Design the body of a driven wheel for an indoor transport robot; 1,600 are needed a year. With its tread the wheel is 200 mm across and 50 wide; the tread is polyurethane, 8 mm thick, moulded and bonded on. The gearbox's output flange is 78 mm across and meets the wheel 13 mm in from its inner edge. It has a 40 mm pilot, 12 mm long, and six M8 threads on a 60 mm circle. Four screw heads of the gearbox, 57 mm from the axis, reach as far as the plane of the wheel's inner edge. A wheel carries up to 3.3 kN, and gets 95 N m at most. It also scrubs sideways when the robot turns on the spot.

A rim, a web and a boss in one piece suit a sand casting. Cast iron is stiff, machines well and takes a bonded tread. The rim's inside slopes by about 3.5 degrees both ways, so the pattern draws.

The boss is 14 mm thick and 82 mm across, turned on both faces, with the pilot's 40 mm bore. The web outside it is 8 mm thick and starts 16 mm in from the inner edge, well clear of the screw heads. Six M8 at 10 kN each hold 6 x 10 x 0.15 x 30 = 270 N m by friction, nearly three times the peak torque.

The rim is turned to 184 mm and is 7 mm thick at its edges. Two rows of twelve holes, 8 mm wide and 2.5 deep before the drill's point, let the tread key in against torque and side scrub. About 2.7 mm of iron stays under each point.

The model, in build123d:

```python
"""Wheel hub. The tyre flows into two rows of holes in the rim, which key it against torque and side scrub."""

import math
from build123d import *

WHEEL_R = 100
WHEEL_W = 50
TREAD = 8
WHEEL_WEB, WHEEL_RIM, WHEEL_BOSS_R, WHEEL_PILOT, WHEEL_PCD = (13, 27), 7, 41, 40, 60
TYRE_KEY, TYRE_KEYS, TYRE_KEY_Z = (8, 2.5), 12, (9, 41)
CLEAR = {3: 3.4, 4: 4.5, 5: 5.5, 6: 6.6, 8: 9}
FRONT = (0, -1, 0)


def sin(degrees):
    return math.sin(math.radians(degrees))


def cos(degrees):
    return math.cos(math.radians(degrees))


def polar(radius, count, start=0, at=(0, 0)):
    return [(at[0] + radius * cos(start + k * 360 / count), at[1] + radius * sin(start + k * 360 / count)) for k in range(count)]


def rounded(points, radius=0):
    """A polygon with round corners; a point's third number is its own radius."""
    with BuildSketch(mode=Mode.PRIVATE) as shape:
        with BuildLine():
            Polyline([p[:2] for p in points], close=True)
        make_face()
        for p in points:
            if r := p[2] if len(p) > 2 else radius:
                fillet(shape.vertices().sort_by_distance((*p[:2], 0))[0], r)
    return shape.sketch


def turn(*profile):
    """Revolves a half section of (radius, z) about z."""
    revolve(Plane.XZ * rounded(profile), Axis.Z)


def holes(d, points):
    with Locations(*points):
        Hole(d / 2)


def facing(at, way, turned=0):
    """A place whose z axis points that way."""
    x_way = (0, 1, 0) if abs(way[0]) > 0.9 else (1, 0, 0)
    return Plane(at, x_way, way).location * Rot(0, 0, turned)


def on_wall(angle, radius, z):
    """A place on the round wall, its z axis pointing out; the angle runs from the front toward +x."""
    return Rot(0, 0, angle) * facing((0, -radius, z), FRONT)


def hub_section(stock=0):
    """The wheel's half section; with stock, as it is cast."""
    rim, inner, (z0, z1) = WHEEL_R - TREAD, WHEEL_R - TREAD - WHEEL_RIM, WHEEL_WEB
    bore, boss, middle = WHEEL_PILOT / 2 - stock, WHEEL_BOSS_R - stock, (z0 + z1) / 2
    return [(bore, z0 - stock), (boss, z0 - stock), (WHEEL_BOSS_R + 3, z0 + 3), (inner - 1, z0 + 3, 4), (inner, -stock), (rim + stock, -stock), *[(rim + 1.4 * stock, middle)] * bool(stock),
            (rim + stock, WHEEL_W + stock), (inner, WHEEL_W + stock), (inner - 1.5, z1 - 3, 4), (WHEEL_BOSS_R + 3, z1 - 3), (boss, z1 + stock), (bore, z1 + stock),
            *[(bore - 0.2 * stock, middle)] * bool(stock)]


RIM_KEYS = [on_wall(k * 360 / TYRE_KEYS, WHEEL_R - TREAD, z) for z in TYRE_KEY_Z for k in range(TYRE_KEYS)]


def rim_keys(mode):
    """Drilled holes with their points, or the studs that fill them."""
    key, deep = TYRE_KEY
    with BuildPart(mode=Mode.PRIVATE) as stud:
        turn((0, deep), (key / 2, deep), (key / 2, -deep), (0, -deep - 0.3 * key))
    with Locations(*RIM_KEYS):
        add(stud.part, mode=mode)


with BuildPart() as hub:
    turn(*hub_section())
    holes(CLEAR[8], polar(WHEEL_PCD / 2, 6))
    rim_keys(Mode.SUBTRACT)

result = hub.part
```
